A hydraulic cylinder lies between two steel cheeks, 76.2 mm apart, in the top beam of a planting machine. A 16 mm pin through both cheeks carries its base eye.

The eye is 50.2 mm wide and 30 mm in diameter. It has to stay against the front cheek so that the cylinder pulls in line with its crank. I need something to fill the space behind it.

Measured from the front cheek's inner face, the eye ends 50.5 mm back when it has its normal 0.3 mm of play. The cylinder swings about 5 degrees on the pin at each stroke, several times a minute, and must not be pinched. Its 6,500 N goes through the eye and the pin, so your part sees only light sideways pushes.

Keep inside the eye's diameter, since the barrel is close by. Rain reaches it. 60 a year.

The space behind the eye is 76.2 - 50.5 = 25.7 mm. A loose sleeve on the pin fills it without any fastening, and the pin holds it captive.

I make it 24.9 mm long. Eye and sleeve together then have 1.1 mm of end play between the cheeks, so the cylinder swings freely but cannot wander out of line with its crank.

The bore is 16.5 mm, an easy fit on the 16 mm pin, because the sleeve locates only endwise. The outside is 25.4 mm, inside the eye's 30 mm, and leaves a ring 3.4 mm wide between the chamfers to bear on the eye and the cheek.

It is turned from S235 bar and zinc-plated against rain. Turning gives square ends and the length in one setting. All edges have a 0.5 mm chamfer, so the sleeve slips over the pin and does not scrape the eye.

CAD program (build123d, mm):

```python
"""Cylinder spacer."""

from build123d import *

X, Y, Z = Vector(1, 0, 0), Vector(0, 1, 0), Vector(0, 0, 1)
PIPE = 25.4
EDGE = 0.5
LARGE_PIN = 16
POST_D = 50.8
TOP_BEAM_D = 76.2


def ring(d, hole, plane=Plane.XY):
    with BuildSketch(plane, mode=Mode.PRIVATE) as section:
        Circle(d / 2)
        if hole:
            Circle(hole / 2, mode=Mode.SUBTRACT)
    return section.sketch


ACROSS = {"X": Plane.YZ, "Y": Plane.XZ, "Z": Plane.XY}
WAY = {"X": X, "Y": Y, "Z": Z}
axis = "Y"
length = TOP_BEAM_D - POST_D - 0.5
d = PIPE
hole = LARGE_PIN + 0.5

with BuildPart() as turned:
    extrude(ring(d, hole, ACROSS[axis]), length, dir=WAY[axis])
    chamfer(turned.edges().filter_by(GeomType.CIRCLE), EDGE)

result = turned.part
```
